- A fitter guides a floating load with this handle, both hands about shoulder width apart. Datum: the axis of a level cross bar, fixed 25 mm ahead of the load's centreline.
- That bar and a second one, 485 mm further ahead at the same height, tie the handle's two sides together. Both are 25.4 mm tubes.
- Hands must stay at least 650 mm from the load's centreline and have a grip at several heights.
- On each side a control box hangs from two clamps with 25.4 mm bores. They need 150 mm of straight tube close to the hands.
- Load: 200 N down at the far end, at times on one side only.
- Bare hands, two shifts, damp indoor air. 200 a year.

One continuous tube gives both hands a grip without a joint or a sharp end near them. Two rails run 740 mm forward, 490 mm apart, then turn down into legs 462 mm long that lean out by 20 degrees. A bar across the bottom closes the loop. The legs start 765 mm from the load's centreline.

The clamps call for 25.4 mm tube, which also suits a hand. With 200 N at the bottom bar, 885 mm from the first cross bar's edge, two rails see 200 × 885 / 2 / 1,105 = 80 MPa. One rail alone would see 160 MPa, so I take S355 with a 3.2 mm wall.

All four bends have the same 80 mm radius, so one bending tool makes the whole loop over a mandrel. Each leg keeps about 325 mm straight, enough for the clamps and a hand. The rails run 16 mm behind the first bar's axis, so its full width lands on them.

The model, in CadQuery:

```python
"""Handle loop."""

import math
import cadquery as cq

HANDLE_D, HANDLE_WALL, HANDLE_BEND, HANDLE_W, HANDLE_REACH, HANDLE_LEG, HANDLE_LEAN = 25.4, 3.2, 80, 490, 740, 462, 20
HANDLE_BACK = 16
HANDLE_SIDE = [(-HANDLE_BACK, 0), (HANDLE_REACH, 0), (HANDLE_REACH + HANDLE_LEG * math.sin(math.radians(HANDLE_LEAN)), -HANDLE_LEG * math.cos(math.radians(HANDLE_LEAN)))]
HANDLE_PATH = [(x, HANDLE_W / 2, z) for x, z in HANDLE_SIDE] + [(x, -HANDLE_W / 2, z) for x, z in HANDLE_SIDE[::-1]]

path = cq.Wire.makePolygon([cq.Vector(*p) for p in HANDLE_PATH]).fillet(HANDLE_BEND)

result = (
    cq.Workplane("YZ", origin=HANDLE_PATH[0])
    .circle(HANDLE_D / 2)
    .circle(HANDLE_D / 2 - HANDLE_WALL)
    .sweep(path)
)
```
